Design the anchor for two cable sleeves inside the base of a palletizing robot.

- Both sleeves are 32 mm thick. Beyond this anchor they twist by up to 165° either way, so they must be held firmly here.
- It mounts on the back of an upright connector panel with two M6 threads, 68 mm apart on a level line.
- Datum: the left thread, seen from inside the base. The sleeves run square to the panel, 38 and 110 mm to the right of it.
- The panel has a battery hatch from 99 to 193 mm to the right of the datum, and from 47 mm below it to 7 above. A board and its lead come out through it, so the foot must not cover it.
- Each is held by a bought saddle clamp with two M5 screws, 54 mm apart across the sleeve. The clamps stand on a level face 26 mm below the threads, 172 mm in from the panel.
- Load: a 200 N pull on either sleeve, in any direction.
- Dry and enclosed. 150 a year.

The clamps sit 172 mm from the only place to screw to, so this is a cantilever. One piece of 6 mm S235, laser-cut and folded once, does it without a weld. The folded foot is 44 mm high and 100 wide and takes two clearance holes for the M6 screws.

A 200 N load straight down at the clamps bends the plate at the fold by 200 x 172 = 34 N m. Over a 100 x 6 mm section that is 57 MPa, well inside mild steel. The fold's inner radius equals the thickness.

The clamps reach further to the right than the foot, so the plate widens from 100 to 164 mm on that side, with a rounded inner corner. The four clamp holes are tapped M5 straight into the 6 mm plate. Nobody has to hold a nut underneath, where there is little room for a hand.

The part in FreeCAD (millimetres):

```python
"""Base bracket.

Seen from inside the base, x runs to the right, y toward the panel and z up. The origin is midway between the two clamps, on the plate's underside.
The brief's datum, the left thread at the panel's back, is at (-74, 172, 32).
"""

import math
import FreeCAD as App
import Part
from FreeCAD import Vector

CLEARANCE = {3: 3.4, 4: 4.5, 5: 5.5, 6: 6.6, 8: 9, 10: 11, 12: 13.5, 16: 17.5, 20: 22}
PLATE_T = 6  # harness plates


def polar(start, length, angle):
    return start[0] + length * math.cos(math.radians(angle)), start[1] + length * math.sin(math.radians(angle))


X, Y, Z = Vector(1, 0, 0), Vector(0, 1, 0), Vector(0, 0, 1)


def path(arcs):
    """The closed wire through arcs (start, middle, end), joined by straight lines; a sharp corner has no middle."""
    edges = []
    for (start, middle, end), (following, _, _) in zip(arcs, arcs[1:] + arcs[:1]):
        if middle is not None:
            edges.append(Part.Arc(start, middle, end).toShape())
        edges.append(Part.makeLine(end, following))
    return Part.Wire(edges)


def outline(corners):
    """A polygon of corners (point, radius)."""
    arcs, points = [], [point for point, _ in corners]
    for k, (here, r) in enumerate(corners):
        if not r:
            arcs.append((here, None, here))
            continue
        a = (points[k - 1] - here).normalize()
        b = (points[(k + 1) % len(points)] - here).normalize()
        half = a.getAngle(b) / 2
        reach = r / math.tan(half)
        arcs.append((here + a * reach, here + (a + b).normalize() * (r / math.sin(half) - r), here + b * reach))
    return Part.Face(path(arcs))


CLAMP_EARS = 27
CLAMPS = [(-36, 0, 90), (36, 0, 90)]


def clamp_holes():
    return [(*polar((x, y), CLAMP_EARS, angle + side * 90), 5) for x, y, angle in CLAMPS for side in (1, -1)]


BRACKET_T = PLATE_T
BRACKET_R = PLATE_T
ANCHOR_Y = 160
ANCHOR_H = 44
ANCHOR_X = (-90, 10)
BASE_BRACKET = [(ANCHOR_X[0], -14, 5), (74, -14, 5), (74, 16, 5), (ANCHOR_X[1], 80, 20), (ANCHOR_X[1], ANCHOR_Y, 0), (ANCHOR_X[0], ANCHOR_Y, 0)]
ANCHOR_HOLES = [(x, 32, CLEARANCE[6]) for x in (-74, -6)]

plate = outline([(Vector(x, y, 0), r) for x, y, r in BASE_BRACKET]).extrude(Z * BRACKET_T)

inner, outer = ANCHOR_Y + BRACKET_R, ANCHOR_Y + BRACKET_R + BRACKET_T
fold = [(ANCHOR_Y - 1, 0, 0), (outer, 0, BRACKET_R + BRACKET_T), (outer, ANCHOR_H, 0), (inner, ANCHOR_H, 0), (inner, BRACKET_T, BRACKET_R), (ANCHOR_Y - 1, BRACKET_T, 0)]
flange = outline([(Vector(ANCHOR_X[0], y, z), r) for y, z, r in fold]).extrude(X * (ANCHOR_X[1] - ANCHOR_X[0]))

holes = [Part.makeCylinder(d / 2, BRACKET_T + 2, Vector(x, y, -1), Z) for x, y, d in clamp_holes()]
holes += [Part.makeCylinder(d / 2, BRACKET_T + 2, Vector(x, inner - 1, z), Y) for x, z, d in ANCHOR_HOLES]

result = plate.fuse(flange).removeSplitter().cut(holes)
Part.show(result)
```
